This is the side wall of a robot's control cabinet, with a door opening. Datum: cabinet front x = 0, centre line y = 0, floor plate z = 0; the wall's outer face is y = −195.

- Ahead, a separate panel meets it at a seam at x = 475; leave 0.5.
- A bent sheet forms roof, console and rear and is welded against the wall's inner face. Its outside runs up x = 1,255 to z = 826, slopes to (975, 1,100), then runs forward.
- The closed door's corners (x, z) are (601, 42), (1,203, 42), (1,203, 817), (956, 1,059) and (601, 1,059). It weighs 10 kg.
- Hinge leaves take M5 at x = 581.75, z = 150, 182, 841 and 873.
- A door frame is welded inside, its rim 7 outside the door's outline.
- The floor has M6 threads at x = 497, 850 and 1,215, y = −209.

It is indoors and dusty. 300 a year.

The wall carries a 10 kg door and closes a box. That allows 2 mm DC01, laser cut, bent and powder coated after welding.

The opening follows the door with 2.5 mm all round, which takes up hinge and bending scatter. It leaves a strip 49.5 mm wide at the rear, and the welded rear sheet and door frame stiffen it.

Two edges are folded. The front edge returns 20 mm inward, which stiffens the free edge at the seam. The foot turns 27 mm outward, so the three M6 screws go in from outside with the cabinet in place; their holes are 7.5 mm for easy alignment.

Two millimetres is too thin for a good M5 thread, so the hinge holes are 6.4 mm and take pressed-in clinch nuts. The upper rear edge follows the console's slope.

The model, in CadQuery:

```python
"""Near wall."""

import cadquery as cq

SHEET, BEND_R, LIP, RETURN, PANEL_GAP = 2, 2, 27, 20, 0.5
LENGTH = 1255
WIDTH = 390
HEIGHT = 1100
SEAMS, SLOPE_X, SLOPE_Z = (225, 475), 975, 826
SIDE, BEND = WIDTH / 2, BEND_R + SHEET
DOOR = ((601, 42), (1203, 42), (1203, 817), (956, 1059), (601, 1059))
DOOR_GAP = 2.5
HINGE_X = DOOR[0][0] - DOOR_GAP / 2
HINGE_Z = (166, 857)
HINGE_SCREWS = (18, 32)
LIP_SCREW_Y = SIDE + 14
REAR_LIP_X = (497, 850, 1215)


def fold(plane, leg, length):
    """A square flange with its outer corner on the plane's origin: the sheet arrives along local x and leaves along local y."""
    return (
        cq.Workplane(plane)
        .moveTo(-BEND - 1, 0)
        .lineTo(-BEND, 0)
        .tangentArcPoint((0, BEND), relative=False)
        .lineTo(0, leg)
        .lineTo(-SHEET, leg)
        .lineTo(-SHEET, BEND)
        .tangentArcPoint((-BEND, SHEET), relative=False)
        .lineTo(-BEND - 1, SHEET)
        .close()
        .extrude(length)
    )


PANEL_HOLE, CLINCH_HOLE = 7.5, {4: 5.4, 5: 6.4}


def hinge_spots(side):
    return [(HINGE_X + side * HINGE_SCREWS[0], z + k * HINGE_SCREWS[1] / 2) for z in HINGE_Z for k in (-1, 1)]


def make_side_wall():
    start = SEAMS[1] + PANEL_GAP
    outside = cq.Plane.named("XZ", origin=(0, -SIDE, 0))

    # the sheet, with the two corners of the slope rounded
    wall = (
        cq.Workplane(outside)
        .polyline([(start + BEND, BEND), (LENGTH, BEND), (LENGTH, SLOPE_Z), (SLOPE_X, HEIGHT), (start + BEND, HEIGHT)])
        .close()
        .extrude(-SHEET)
        .edges("|Y")
        .edges(cq.selectors.BoxSelector((SLOPE_X - 1, -SIDE - 1, SLOPE_Z - 1), (LENGTH + 1, -SIDE + SHEET + 1, HEIGHT + 1)))
        .fillet(BEND)
    )

    # door opening and hinge holes
    door = (
        cq.Workplane(outside)
        .polyline(DOOR)
        .close()
        .offset2D(DOOR_GAP, "intersection")
        .extrude(-SHEET)
        .edges("|Y")
        .fillet(1)
    )
    hinge_holes = cq.Workplane(outside).pushPoints(hinge_spots(-1)).circle(CLINCH_HOLE[5] / 2).extrude(-SHEET)
    wall = wall.cut(door).cut(hinge_holes)

    # return flange at the seam
    seam = cq.Plane(origin=(start, -SIDE, HEIGHT - BEND), xDir=(-1, 0, 0), normal=(0, 0, -1))
    wall = wall.union(fold(seam, RETURN, HEIGHT - 3 * BEND))

    # the lip by which the wall is screwed to the base plate
    foot = cq.Plane(origin=(LENGTH, SHEET - SIDE, 0), xDir=(0, 0, -1), normal=(-1, 0, 0))
    wall = wall.union(fold(foot, LIP + SHEET, LENGTH - (start + 8)))
    lip_holes = (
        cq.Workplane("XY")
        .pushPoints([(x, -LIP_SCREW_Y) for x in REAR_LIP_X])
        .circle(PANEL_HOLE / 2)
        .extrude(SHEET)
    )
    return wall.cut(lip_holes)


result = make_side_wall()
```
